Coolant and grinding grit collect in the flat steel sumps of a large grinder and leave by gravity. This part leads them from the sump's floor to the shop's return pipe.

- The sump's floor is 10 mm thick, with a round hole of 168.4 mm. Nothing may stand above its top face, or grit would settle behind it.
- The return pipe has a DN150 PN16 flange. Its mating weld-on flange has a bore of 168.4 mm, is 20 mm thick in all, and takes the pipe's end 6 mm short of its sealing face.
- The flange's bolts are M20 and are put in from above or below.
- The pit's floor lies 340 mm under the sump floor's top. The return pipe must turn within that height.
- Normal flow is 200 litres a minute. It is 800 if the other outlets are blocked.
- No pressure.
- Twelve a year.

Hole and flange are meant for 6 in pipe, so a sawn length of S235 pipe, 168 mm outside with a 4.5 mm wall, does the job without machining. It is welded into both and painted with the sump. But this pipe is nominally 168.3 mm outside and may be 1% over, 170.0 mm, which is 1.6 mm more than the 168.4 mm of hole and flange. The designers of the floor and the flange are therefore asked to open both to 170.5 mm before any are made. Centred in them, a pipe of nominal size has a gap of 1.1 mm all round, and one that is 1% under has 2 mm, which the welds close. The model below draws only the pipe, without the hole or the flange.

The bore is 159 mm, an area of 19,900 mm². With the other outlets blocked, 800 l/min is 0.0133 m³/s, and the coolant runs at 0.67 m/s. There is no pressure to contain, so the wall only has to weld well and outlast some rust.

The length of 120 mm is a balance. With the top flush in the floor, 120 − 10 − 14 = 96 mm remain between the floor's underside and the flange's back, enough to put in M20 bolts. The flange's face ends 126 mm below the floor's top, which leaves 214 mm above the pit. A short elbow needs 152 + 84 = 236 mm, so the return pipe must turn in a mitred bend. A longer pipe would take that room away.

CAD program (build123d, mm):

```python
"""Drain."""

from build123d import *

DRAIN_D = 168
DRAIN_WALL = 4.5
DRAIN_L = 120


def outline(points):
    """A face through (u, v) or (u, v, corner radius)."""
    with BuildSketch() as sketch:
        Polygon(*(p[:2] for p in points), align=None)
        for u, v, r in (p for p in points if len(p) > 2 and p[2]):
            fillet(sketch.vertices().sort_by_distance((u, v, 0))[0], r)
    return sketch.sketch


def turned(points, mode=Mode.ADD):
    """Revolves an outline of (radius, z) about Z."""
    revolve(Plane.XZ * outline(points), Axis.Z, mode=mode)


def ring(outer, inner, start, end, mode=Mode.ADD):
    turned([(inner / 2, start), (outer / 2, start), (outer / 2, end), (inner / 2, end)], mode)


with BuildPart() as drain:
    ring(DRAIN_D, DRAIN_D - 2 * DRAIN_WALL, -DRAIN_L, 0)  # 6 in pipe

result = drain.part
```
